- A tablet chute leaves a press through a notch in its clear guard pane. Close the notch beside and above the chute against fingers, but let tablets out. The gap below the chute isn't part of this task.
- Datum: u runs along the pane from the turret axis, positive to the rear; h is the height over the pane's sill line.
- Pane: 4 mm thick; notch from u -70 to 48 mm, up to h 256 mm. The part sits on its inner face, above a guard bar that ends at h 30 mm.
- Chute sides: 1.5 mm thick, outer faces at u -58.5 and 6.5 mm. At the pane's inner face their tops are at h 248 mm, rising inward at 44.5°.
- Chute floor: h 205 mm at that face, rising inward at 38°.
- Tablets: up to 14 mm across.
- The turning die table is 144 mm inside the pane's inner face.
- The pane, with this part on it, is pushed over the fixed chute from outside.
- Dry dust. Yearly need: 60.

Fingers set the size of the opening. ISO 13857 allows a slot of up to 20 mm if the danger is at least 120 mm behind it; here the table is 140 mm behind the shield. A tongue therefore hangs down between the chute's sides to h 229 mm. Measured square to the sloping floor, that leaves about 17 mm, and a 14 mm tablet still passes standing on edge.

Two slots, 8 mm wide, straddle the chute's sides. They leave 3 mm outside each side, 3.5 mm inside and about 4 mm above, so the pane goes on without scraping.

I rout the shield from 4 mm polycarbonate. It is tough, and the operator can see tablets through it. At 60 a year a router needs no tool of its own for this outline. The slots' 3.2 mm corners suit a 6 mm cutter.

The sheet overlaps the pane by 15 mm at each side of the notch and 20 mm above it, which gives room for glue. It stops 2 mm above the guard bar.

The model, in CadQuery:

```python
"""Chute shield."""

import math
import cadquery as cq


def tan(angle):
    return math.tan(math.radians(angle))


RIM_Z = 985
CHUTE_Y = (-57, 5)
CHUTE_T = 1.5
CHUTE_START = (145, 1300)
CHUTE_SLOPE = 38
GUARD_X = (-212, 286)
BAR = 30
PANE_T = 4


def chute_z(x):
    return CHUTE_START[1] - (x - CHUTE_START[0]) * tan(CHUTE_SLOPE)


front, rear = CHUTE_Y[0] - CHUTE_T - 3, CHUTE_Y[1] + CHUTE_T + 3
low, top = BAR + 2, 256
tongue = round(chute_z(GUARD_X[1])) + 24 - RIM_Z
comb = [
    (front, low),
    (front, top),
    (front + 8, top),
    (front + 8, tongue),
    (rear - 8, tongue),
    (rear - 8, top),
    (rear, top),
    (rear, low),
]

opening = (
    cq.Workplane("XY")
    .polyline(comb)
    .close()
    .extrude(PANE_T)
    .edges("|Z and >>Y[-3]")
    .fillet(3)
    .edges("|Z and >Y")
    .fillet(3.2)
)

result = (
    cq.Workplane("XY", origin=(-85, low, 0))
    .box(63 + 85, top + 20 - low, PANE_T, centered=False)
    .edges("|Z")
    .fillet(3)
    .cut(opening)
)
```
